The lower ends of two parallel 8 mm aluminium plates in a leg orthosis must be kept 46 mm apart and tied together. One such tie is needed for each leg, 48 a year.

- Each plate has a 6.6 mm hole for an M6 screw, put in from outside; the plate's end is 11 mm below the hole.
- A sliding cuff holder between the plates comes down to 9 mm above the hole's axis.
- The patient's foot may pull sideways with 100 N.
- The screws are undone when the leg is serviced, so the threads must last.
- Sweat and wiping with disinfectant.

A round bar with a thread in each end does the whole job, and a lathe makes it in two set-ups, with both faces square to the axis. Square faces matter, since they keep the plates parallel.

The diameter is 16 mm. Its 8 mm radius stays 1 mm clear of the cuff holder at its lowest, and inside the plate's end. Around an M6 thread that leaves a wall of 5 mm and a broad shoulder against the plate, so a side pull of 100 N cannot rock it.

The length is the 46 mm between the plates. Aluminium 6061 does not rust and matches the plates. As its threads are softer than steel's, they are 15 mm deep: an M6 × 20 screw through an 8 mm plate engages over 12 mm, twice its diameter. Edges are broken by 0.5 mm.

The model, in OpenSCAD:

```openscad
// Shank spacer.

$fn = 96;
eps = 0.01;

INNER = 23;      // half the spacer's length
SPACER_D = 16;
EDGE = 0.5;

THREAD = 6;
PITCH = 1;
THREAD_DEPTH = 15;

// Tapped hole, up from z = 0; the tap drill goes three pitches deeper and ends in its point.
module blind_thread(m, pitch, depth) {
    core = m - pitch;
    deep = depth + 3 * pitch;
    rotate_extrude()
        polygon([
            [0, -eps],
            [m / 2, -eps],
            [m / 2, depth],
            [core / 2, depth],
            [core / 2, deep],
            [0, deep + 0.3 * core]
        ]);
}

// A solid round bar from z0 to z1 with chamfered ends.
module sleeve(d, z0, z1, edge) {
    rotate_extrude()
        polygon([
            [0, z0],
            [d / 2 - edge, z0],
            [d / 2, z0 + edge],
            [d / 2, z1 - edge],
            [d / 2 - edge, z1],
            [0, z1]
        ]);
}

module tapped_spacer(half) {
    difference() {
        sleeve(SPACER_D, -half, half, EDGE);
        for (turn = [0, 180])
            rotate([turn, 0, 0])
                translate([0, 0, -half])
                    blind_thread(THREAD, PITCH, THREAD_DEPTH);
    }
}

tapped_spacer(INNER);
```
